This knob switches a generator between off, on and choke. Gloved users turn it through 110 degrees and sometimes force it against its stops, with up to 1 N m.

Heights are from the panel's face. The shaft is 8 mm across, with two flats 6 mm apart that run from 0.5 mm to its end at 13.3 mm. It tapers for moulding: at its end it is 7.67 mm across, and the flats are 5.76 mm apart. The end has a pilot hole for a 2.9 mm tapping screw, whose head is 5.5 mm across and 2.4 high. Three more such heads stand on the panel, 22.5 mm from the shaft's centre, and must stay hidden.

A coloured pointer strip, 49 mm long, tapering from 9.6 to 7 mm and about 2 mm thick, snaps into the top on two legs. These are 5.2 mm wide and 1.3 mm thick, and start 23.2 mm either side of the centre; their barbs reach out to 25.3 mm and hook under ledges at 14 mm. It also hides the shaft's screw. Marks on the panel begin 33 mm from the centre. Sun and rain; 20,000 a year.

Gloves need something to hold, so a bar 57 mm long stands across a round skirt and rises to 24 mm. It is wider at one end, and the strip in its top shows where it points. The skirt is 58 mm across, which leaves 4 mm to the marks. It clears the panel by 1 mm and covers the three screw heads with 1.5 mm to spare.

The flats share the torque. With 1 N m, each takes about 293 N on half its width, 2.56 mm on average, over 12.3 mm of length: 9 MPa mean, 19 peak. These figures suppose that the flats lie flush. A bore that ignores the shaft's taper, with 6.1 mm between the flats at its end, is 0.34 mm wider than the shaft there: a knob forced past the screw's grip slips up to 4 degrees each way and bears on the flats' edges, with higher stress. So the bore's end is 5.86 mm between the flats and 7.77 mm across the rounds, 0.1 mm more than the shaft's. That still lets a forced knob slip about 1 degree each way, and the edges bear first. If only the outer half of the 2.56 mm bears, each flat takes 234 N and the peak is 30 MPa; ASA yields at about 45.

Above the shaft's end lies a 2.5 mm web. The screw pulls this web down onto the shaft, so the knob's height doesn't depend on the panel. The head sits in an 8 mm well beneath the strip.

ASA stands sunlight without paint. It is injection moulded, and the bar is hollowed from below to walls of about 2 mm to avoid sink marks. In two places this fails. Above the ledges for the strip's legs, the bar's sides thicken to 2.8 mm and its ends to 3.4 mm. Beside the shaft, the boss runs into the bar's sides and leaves about 3.2 mm next to the bore and 3 mm next to the screw's well. A 6.4 mm well is enough for the screw's head but leaves almost 4 mm; the strip still hides one of 8 mm. The grip is likely to sink a little at both places, so the bar's sides and ends get a light grain to hide it. The grain is about 0.02 mm deep, which the bar's draft of 1.5 degrees lets out of the mould unscuffed.

The part in FreeCAD (millimetres):

```python
"""Dial knob. The pointer lies toward -x."""

from math import radians, sin, sqrt, tan

import FreeCAD as App
import Part
from FreeCAD import Vector

FASCIA_T = 0.46
PLATE_T = 1.21
PANEL_T = FASCIA_T + PLATE_T
KNOB_R = 29
KNOB_H = 24
SHAFT_D, SHAFT_FLAT, SHAFT_Z = 8, 3, 15

ORIGIN, UP = Vector(0, 0, 0), Vector(0, 0, 1)


def level(points, z):
    return [Vector(x, y, z) for x, y in points]


def offset(points, distance):
    """An anticlockwise outline moved outward, with sharp corners."""
    moved = []
    for before, point, after in zip(points[-1:] + points[:-1], points, points[1:] + points[:1]):
        u = (point - before).normalize()
        v = (after - point).normalize()
        moved.append(point + (u - v) * (distance / u.cross(v).z))
    return moved


def outline(points, radii):
    """A closed outline, each corner rounded by its own radius."""
    corners = []
    for before, point, after, r in zip(
        points[-1:] + points[:-1], points, points[1:] + points[:1], radii
    ):
        u = (before - point).normalize()
        v = (after - point).normalize()
        half = u.getAngle(v) / 2
        inward = (u + v).normalize()
        corners.append(
            (
                point + u * (r / tan(half)),
                point + inward * (r / sin(half) - r),
                point + v * (r / tan(half)),
            )
        )
    edges = []
    for corner, following, r in zip(corners, corners[1:] + corners[:1], radii):
        if r > 0:
            edges.append(Part.Arc(*corner).toShape())
        edges.append(Part.LineSegment(corner[2], following[0]).toShape())
    return Part.Wire(edges)


def drafted(points, radius, height, draft):
    """A prism with rounded corners going up from its outline; it narrows by the draft."""
    inset = height * tan(radians(draft))
    top = [p + UP * height for p in offset(points, -inset)]
    low = outline(points, [radius] * len(points))
    high = outline(top, [max(radius - inset, 0)] * len(points))
    return Part.makeLoft([low, high], True, True)


def turned(wire):
    """A round body about the z axis; its seam runs through a corner of the grip bar."""
    return Part.Face(wire).revolve(ORIGIN, UP, 360).rotated(ORIGIN, UP, 12.6)


def peg(z, d, length, draft):
    """A round boss or hole going down from a height; it narrows by the draft."""
    return Part.makeCone(
        d / 2, d / 2 - length * tan(radians(draft)), length, Vector(0, 0, z), Vector(0, 0, -1)
    )


INSERT = [(-24.5, -3.5), (24.5, -4.8), (24.5, 4.8), (-24.5, 3.5)]
CATCH_Z, KNOB_WEB = 14, SHAFT_Z - PANEL_T

bar = [(-KNOB_R + 0.5, -6.3), (KNOB_R - 0.5, -8.4), (KNOB_R - 0.5, 8.4), (-KNOB_R + 0.5, 6.3)]

# Skirt
skirt = [(0, 1), (KNOB_R, 1), (KNOB_R - 0.4, 9), (26.4, 9), (25, 7.4), (0, 6)]
skirt_profile = outline([Vector(x, 0, z) for x, z in skirt], [0, 0, 0.8, 0.8, 1, 0])
body = turned(skirt_profile)

# Grip bar; its sides and ends get a light grain, 0.02 deep
grip = drafted(level(bar, 1), 2.5, KNOB_H - 1, 1.5)
top_edges = [e for e in grip.Edges if e.BoundBox.ZMin > KNOB_H - 0.1]
grip = grip.makeFillet(1.2, top_edges)
body = body.fuse(grip)

# Hollow underside
dish = turned(
    Part.makePolygon([Vector(x, 0, z) for x, z in [(0, 1), (26.9, 1), (26.6, 5.3), (0, 4), (0, 1)]])
)
hollow = drafted(offset(level(bar, 1), -1.9), 2.5 - 1.9, CATCH_Z - 1, 1)
body = body.cut(dish).cut(hollow)

# Room behind the insert, and the insert's recess in the top
catch_room = drafted(offset(level(INSERT, CATCH_Z), 0.3), 0, KNOB_H - CATCH_Z - 4, 1)
recess_outline = offset(level(INSERT, KNOB_H - 2), 0.15)
recess = Part.Face(Part.makePolygon(recess_outline + recess_outline[:1])).extrude(UP * 2)
body = body.cut(catch_room).cut(recess)

# Shaft boss
body = body.fuse(peg(KNOB_H - 3, 12.4, KNOB_H - 4, 0.6))
body = body.cut(peg(KNOB_H, 8, KNOB_H - KNOB_WEB - 2.5, 1))


def bore_section(r, w, z):
    """A circle with two flats, w apart across x."""
    x, y = w / 2, sqrt(r**2 - (w / 2) ** 2)
    a, b, c, d = level([(x, y), (-x, y), (-x, -y), (x, -y)], z)
    return Part.Wire(
        [
            Part.Arc(a, Vector(0, r, z), b).toShape(),
            Part.LineSegment(b, c).toShape(),
            Part.Arc(c, Vector(0, -r, z), d).toShape(),
            Part.LineSegment(d, a).toShape(),
        ]
    )


# D-D shaft bore, wider toward its mouth
# The shaft's end is narrower by its draft: 0.33 across the rounds, 0.24 between the flats
bore_r, bore_w = (SHAFT_D - 0.33) / 2 + 0.05, 2 * SHAFT_FLAT - 0.24 + 0.1
flare = KNOB_WEB * tan(radians(0.6))
bore_end = bore_section(bore_r, bore_w, KNOB_WEB)
bore_mouth = bore_section(bore_r + flare, bore_w + 2 * flare, 0)
bore = Part.makeLoft([bore_end, bore_mouth], True)
body = body.cut(bore).cut(Part.makeCylinder(3.2 / 2, 3, Vector(0, 0, KNOB_WEB)))

# Catch slots
for x in (-23.3, 23.3):
    body = body.cut(Part.makeBox(2.6, 6, 3, Vector(x - 2.6 / 2, -6 / 2, KNOB_H - 5)))

result = body.removeSplitter()
Part.show(result)
```
